A camera stands high over the front of a field robot and folds back for transport. Design its upright. Everything is measured from the hinge axis, along the upright.

- Hinge: a 30 mm round stub on each side.
- Upright, it leans on a stop behind its tail, which begins 22 mm below the axis. The floor is 44 mm below.
- A side brace supports its front up to 184 mm, and a stay holds its back at 210 mm.
- The camera's hood grips a 30 mm square from 860 to 918 mm, with an 8 mm peg in each side at 890 mm.
- Folded by 94°, it is held by a 6 mm pin crosswise at 358 mm, 9 mm behind its centre line.
- A 4.5 mm camera cable rises from the floor below the hinge, runs up inside, and must survive folding.

Somebody will lean on the top: allow 100 N from any side. 12 a year.

The hood wants a 30 mm square and the cable wants a hollow, so the upright is 30 × 30 × 2 box tube in 6063-T6. It is sawn to 950 mm and powder-coated after its fittings are welded on.

A sideways push of 100 N at the top bends it most where the brace ends: 100 × 0.734 m = 73 N m, or 38 MPa. Beside a weld the alloy yields at about 65 MPa.

The tail reaches 32 mm below the hinge. That overlaps the stop by 10 mm, and its corners swing on a radius of 35 mm, clear of the floor at 44 mm.

As the mast folds, its tail swings forward while the cable still comes from below. A 10 mm slot in the back wall, open at the tail and ending 14 mm above the hinge, lets the tube pass round the cable without pinching it.

Cross holes of 8.5 and 8.1 mm take the hood's pegs and a sleeve for the transport pin. Folded, the back wall lies underneath and the cable rests on it, 8.5 to 13 mm behind the centre line, while the pin passes at 6 to 12 mm: through plain 6.6 mm holes it would be pushed into the cable. So it slides in a stainless tube 8 × 0.5, 30 mm long, which reaches from 5 mm behind the centre line to the back wall and leaves the cable 18 mm in front of it. The 8.1 mm holes are plugged while the mast is coated; the tube is glued in after coating and before the cable is drawn through. At these holes the sideways push makes 100 × 0.56 m = 56 N m, which is 38 MPa in what is left of the section, but no weld is near and the alloy yields at about 170 MPa.

The part in build123d (millimetres):

```python
"""Mast."""

from build123d import *

LEFT = (-1, 0, 0)
GLUE_PLAY = 0.1  # the play of a glued sleeve
RAIL_W = 30
FRAME_FRONT = 12
FRAME_REAR = 1590
FRONT_RAIL_Y = FRAME_FRONT + RAIL_W / 2
TRACK_Y = (92, 330, 1420, FRAME_REAR - RAIL_W / 2)  # slotted cross rails
YOKE_L = 80
MAST = 30
MAST_WALL = 2
MAST_TAIL = 32
MAST_L = 918
MAST_SLOT_W, MAST_SLOT_TOP = 10, 14  # in the tail's back: it passes round the cable as the mast folds
STOW_Y = TRACK_Y[1] + (RAIL_W + YOKE_L) / 2
STOW_DROP = 9
STOW_SLEEVE_D = 8  # a tube, glued in after coating, keeps the cable out of the transport pin's way
HOOD_Z = 860
PEG_D = 8
PEG_Z = 30


def outline(points, plane=Plane.XY):
    """A closed sketch through (x, y) or (x, y, corner radius)."""
    area = sum(a[0] * b[1] - a[1] * b[0] for a, b in zip(points, points[1:] + points[:1]))
    with BuildSketch(plane) as sketch:
        Polygon(*[p[:2] for p in (points if area > 0 else points[::-1])], align=None)
        for x, y, radius in (p for p in points if len(p) == 3):
            fillet(sketch.vertices().sort_by_distance((x, y, 0))[0], radius)
    return sketch.sketch


def box_tube(plane, width, height, wall, length):
    with BuildSketch(plane) as section:
        RectangleRounded(width, height, wall)
        Rectangle(width - 2 * wall, height - 2 * wall, mode=Mode.SUBTRACT)
    extrude(section.sketch, length)


def hole(at, along, d, depth, **more):
    return dict(at=tuple(at), along=tuple(along), d=d, depth=depth, **more)


def drill(holes):
    """Drilled holes with their points; threads stand at the major diameter."""
    for h in holes:
        r, point = h["d"] / 2, 0.3 * h["d"]
        mouth = h.get("tap", h.get("ream", h["d"])) / 2
        sink = h.get("countersink", 2 * mouth) / 2 - mouth
        section = [(0, -1), (mouth + sink, -1)] + ([(mouth + sink, 0), (mouth, sink)] if sink else [])
        section += [(mouth, h["tap_depth"]), (r, h["tap_depth"]), (r, h["depth"])] if "tap" in h else [(mouth, h["depth"])]
        frame = Plane(h["at"], z_dir=h["along"])
        side = Plane(h["at"], x_dir=frame.x_dir, z_dir=-frame.y_dir)
        revolve(outline(section + [(0, h["depth"] + point)], side), Axis(h["at"], h["along"]), mode=Mode.SUBTRACT)


MAST_HOLES = [hole((MAST / 2, 0, HOOD_Z + PEG_Z), LEFT, PEG_D + 0.5, MAST + 2), hole((MAST / 2, STOW_DROP, STOW_Y - FRONT_RAIL_Y), LEFT, STOW_SLEEVE_D + GLUE_PLAY, MAST + 2)]

with BuildPart() as mast:
    box_tube(Plane.XY.offset(-MAST_TAIL), MAST, MAST, MAST_WALL, MAST_TAIL + MAST_L)
    with BuildSketch(Plane.ZX) as slot:
        with Locations((MAST_SLOT_TOP - MAST_TAIL, 0)):
            SlotOverall(2 * MAST_TAIL, MAST_SLOT_W)
    extrude(slot.sketch, MAST, mode=Mode.SUBTRACT)
    drill(MAST_HOLES)

result = mast.part
```
